- A recessed panel for the power switch, circuit breaker and charging socket, low on the right rear of a serving robot. Nothing on it may catch a passing leg.
- It closes a round port of 76 mm in a painted plastic shell, 3 mm thick, with a notch 9 mm wide at the port's lowest point.
- Datum: port centre, 180 mm above the floor. The shell is round, about 294 mm in radius there, and its face looks 9 degrees upward.
- Switch: snaps into a 20 mm hole in a 2 mm panel, bezel 23 mm.
- Breaker: 11 mm bush, nut 14 mm across flats; its button ends 14 mm from the panel's back.
- Socket: GX16, 16 mm hole, nut 19 mm across flats.
- Mop splashes must run out, not in. 150 a year.

Water and the shell's double curve set the shape. The flange follows the shell, drawn 0.1 mm off it. A printed PA12 part takes that curve without a tool but strays by about 0.3 mm, so the flange is bedded all round in polyurethane sealant, which fills the gap; it is painted to match.

The floor is 2 mm thick, as the switch's clips need, and lies 12 mm deep. The breaker's button then ends level with the shell, behind a rim 3 mm proud. The floor is 64 mm across, enough for switch, breaker and socket in a triangle with room for their nuts.

The side wall opens outward at 15 degrees. The port looks up by 9, so the lowest wall still falls outward by about 6 degrees and drains. The charging socket looks up by 9 degrees too, and its open end, 9.5 mm deep, would hold about 1.5 mm of water. So it gets a GX16 screw cap with a rubber washer, which stays on whenever no charger is plugged in. The socket ends 2.5 mm below the shell's face, so the cap lies behind the rim. It has no chain, which could hang out and catch a leg. A lost cap must be replaced, as the open socket still holds water.

A pilot of 75.4 mm centres the well in the port, and an 8 mm key in the notch lines up the flange's curve with the shell's and keeps the socket below the switch and breaker. The side wall is the same all round, so it would drain either way. The flange laps the shell by 11 mm for the bond. It stands 3 mm proud, and a square outer edge could catch a passing leg, so that edge is rounded to a radius of 2 mm, and the edge of the well's mouth to 1 mm. A little over 1 mm of the outer edge stays upright below the rounding, and the sealant that squeezes out is smoothed into a fillet against it.

The part in build123d (millimetres):

```python
"""Switch well. The origin is the port's centre on the shell's outer face; z points out of the shell and y up along it. The skirt is the shell."""

import math
from functools import cache
from build123d import *

SHELL = 3
HEM_Z, BELLY_Z, BELLY_R, WAIST_Z = 58, 100, 300, 858
HEM_ARC, SHELL_EDGE = 70, 7
BELL_ARCS = [(500, 10), (4400, 7), (520, 20)]  # radius and turn of each arc, from the belly up
PORT_D, PORT_Z, PORT_ANGLE = 76, 180, 62  # the angle counts from the robot's back toward its right
WELL_T, WELL_D, WELL_DEEP, WELL_DRAFT, WELL_LAP, WELL_RIM, WELL_GAP, WELL_KEY = 2, 64, 12, 15, 11, 3, 0.1, 8
WELL_EDGE, WELL_MOUTH = 2, 1  # radii of the flange's outer edge and of the well's mouth, so that no leg catches on them
ROCKER_AT, BREAKER_AT, SOCKET_AT = (-16, 11), (16, 11), (0, -14)  # on the well's floor
ON_BASE = (Align.CENTER, Align.CENTER, Align.MIN)


def bell_at(z):
    """The skirt's radius and its lean at a height above the belly."""
    r, low, lean = BELLY_R, BELLY_Z, 0
    for radius, turn in BELL_ARCS:
        end = min(lean + math.radians(turn), math.asin(min(math.sin(lean) + (z - low) / radius, 1)))
        r, low, lean = r - radius * (math.cos(lean) - math.cos(end)), low + radius * (math.sin(end) - math.sin(lean)), end
    return r, lean


def on_skirt(angle, z, out=0):
    """A place on the skirt with its z pointing out; the angle counts from the front toward the left."""
    r, lean = bell_at(z)
    return Rot(0, 0, angle) * Plane((0, -r, z), (1, 0, 0), (0, -math.cos(lean), math.sin(lean))).offset(out).location


@cache
def skirt_body(inset=0):
    with BuildPart() as body:
        with BuildSketch(Plane.XZ) as section:
            with BuildLine():
                belly = (BELLY_R - inset, BELLY_Z)
                hem = JernArc(belly, (0, -1), HEM_ARC - inset, -60)
                arc = Edge.make_line((belly[0], 0), belly)
                for radius, turn in BELL_ARCS:
                    arc = JernArc(arc @ 1, arc % 1, radius - inset, turn)
                Polyline(arc @ 1, (0, (arc @ 1).Y), (0, (hem @ 1).Y), hem @ 1)
            make_face()
            with Locations((0, HEM_Z + inset)):
                Rectangle(2 * BELLY_R, WAIST_Z - HEM_Z - 2 * inset, align=Align.MIN, mode=Mode.INTERSECT)
            fillet([v for v in section.vertices() if v.X > 1 and not HEM_Z + SHELL + 1 < v.Y < WAIST_Z - SHELL - 1], SHELL_EDGE - inset)
        revolve(axis=Axis.Z)
    return body.part


def on_port(x=0, y=0, out=0):
    return on_skirt(180 + PORT_ANGLE, PORT_Z, out) * Pos(x, y)


skirt = lambda out: on_port().inverse() * skirt_body(-out)
off_axis = lambda edge: math.hypot(edge.center().X, edge.center().Y)
with BuildPart() as well:
    Cylinder(PORT_D / 2 + WELL_LAP, 2 * WELL_DEEP)  # flange
    add(skirt(WELL_GAP), mode=Mode.SUBTRACT)
    with Locations((0, 0, -WELL_DEEP - WELL_T)):
        Cylinder(PORT_D / 2 - 0.3, 2 * WELL_DEEP, align=ON_BASE)  # pilot
        with Locations((0, -PORT_D / 2)):
            Cylinder(WELL_KEY / 2, 2 * WELL_DEEP, align=ON_BASE)  # the key clocks it
    chamfer(well.edges().group_by(Axis.Z)[0], 1)
    add(skirt(WELL_GAP + WELL_RIM), mode=Mode.INTERSECT)
    outside = [f for f in well.faces() if f.center().Z > WELL_RIM / 2]
    fillet([e for f in outside for e in f.edges() if off_axis(e) > PORT_D / 2], WELL_EDGE)  # the flange's outer edge
    with BuildSketch(Plane.XY.offset(-WELL_DEEP)):
        Circle(WELL_D / 2)
    extrude(amount=2 * WELL_DEEP, taper=-WELL_DRAFT, mode=Mode.SUBTRACT)
    fillet([e for e in well.edges() if e.center().Z > 0 and off_axis(e) < PORT_D / 2], WELL_MOUTH)
    for spot, d in ((ROCKER_AT, 20.2), (BREAKER_AT, 11.2), (SOCKET_AT, 16.2)):  # round rocker, breaker bush, GX16 socket
        with Locations(spot):
            Hole(d / 2)

result = well.part
```
